The climber's ring is two half circles of 25 mm square steel tube, 240 mm in outside radius. They swing apart round an upright pin so that the machine can go on a palm. Design the eye that ties a half to that pin; the same piece must serve at the latch opposite.

Datum is the ring's centre, with x along the parting plane. The 8 mm pin stands at x = 251. The half that your eye belongs to lies on the +y side. The eyes sit on the pin in two pairs, one eye from each half, 4.4 mm from one eye of a pair to the other.

The swinging half must stop at 70°, against the outside of the other half's tube. Open, it weighs 6.6 kg with its centre 290 mm from the pin, which puts up to 1.6 kN sideways on one eye.

Humid outdoor air. Eighty a year.

The tube is steel, so I choose S235 sheet, which welds to it. The piece is flat, so laser cutting gives its whole outline, and the eyes are reamed in line once welded. Bare S235 rusts in humid air, so ring and eyes are then painted, all but the bores, which are greased.

- **Thickness:** 4 mm, which leaves 0.4 mm between neighbours at the 4.4 mm pitch.
- **Eye:** 10 mm radius round the 8 mm hole. The 6 mm walls carry 1,600 N/(2 × 6 × 4 mm²) = 33 MPa, and the eye clears the tube by 1 mm.
- **Foot:** it follows the 240 mm radius for about 40 mm, which gives the weld its length, and stays on its own half. The fillet goes only on the face away from the pair's other eye: on the near face it would fill the 0.4 mm gap, foul that eye and stop the nose short of 70°.
- **Stop:** a nose of 4 mm radius stands 14 mm from the pin. After 70° its centre is 244 mm from the ring's centre, so it touches the other tube there. No separate stop is needed.

Nothing in the outline depends on which face is up, so one blank serves both halves, at hinge and latch.

The model, in build123d:

```python
"""Ring lug. An eye on the hinge line; its nose meets the other half when the ring stands open."""

from math import acos, atan2, cos, degrees, hypot, radians, sin
from build123d import *

RING_R = 240
HINGE_R = 251
HINGE_D = 8
GATE_OPEN = 70
LUG_T, LUG_EYE, LUG_ARC, NOSE_REACH, NOSE_R = 4, 10, 10, 14, 4


def polar(r, angle):
    return r * cos(radians(angle)), r * sin(radians(angle))


def outline(corners, plane=Plane.XY):
    """A face bounded by a band drawn anticlockwise round circles (x, y, r): r = 0 is a sharp corner, r < 0 a hollow one."""
    runs = []
    for (x0, y0, r0), (x1, y1, r1) in zip(corners, corners[1:] + corners[:1]):
        out = atan2(y1 - y0, x1 - x0) - acos((r0 - r1) / hypot(x1 - x0, y1 - y0))
        runs.append((Vector(x0 + r0 * cos(out), y0 + r0 * sin(out)), Vector(x1 + r1 * cos(out), y1 + r1 * sin(out))))
    edges = []
    for (a, b), (c, _) in zip(runs, runs[1:] + runs[:1]):
        edges.append(Edge.make_line(a, b))
        if (c - b).length > 1e-6:
            edges.append(Edge.make_tangent_arc(b, b - a, c))
    return plane * Face(Wire(edges))


def hole(d, depth, at, along=(0, 0, -1), point=False):
    """Drills the piece that is being built; a blind hole ends in the drill's point."""
    plane = Plane(at, z_dir=along)
    add(Solid.make_cylinder(d / 2, depth, plane), mode=Mode.SUBTRACT)
    if point:
        add(Solid.make_cone(d / 2, 0, 0.3 * d, plane.offset(depth)), mode=Mode.SUBTRACT)


touch = degrees(acos((HINGE_R**2 + NOSE_REACH**2 - (RING_R + NOSE_R) ** 2) / (2 * HINGE_R * NOSE_REACH)))
dx, dy = polar(NOSE_REACH, 180 + touch + GATE_OPEN)
with BuildPart() as p:
    with BuildSketch():
        add(outline([(HINGE_R, 0, LUG_EYE), (HINGE_R + dx, dy, NOSE_R), (HINGE_R, 0, LUG_EYE), (*polar(RING_R + 4, LUG_ARC), 0),
                     (*polar(RING_R - 2, LUG_ARC), 0), (*polar(RING_R - 2, 2), 0)]))
        Circle(RING_R, mode=Mode.SUBTRACT)
    extrude(amount=LUG_T / 2, both=True)
    hole(HINGE_D, LUG_T, (HINGE_R, 0, LUG_T / 2))

result = p.part
```
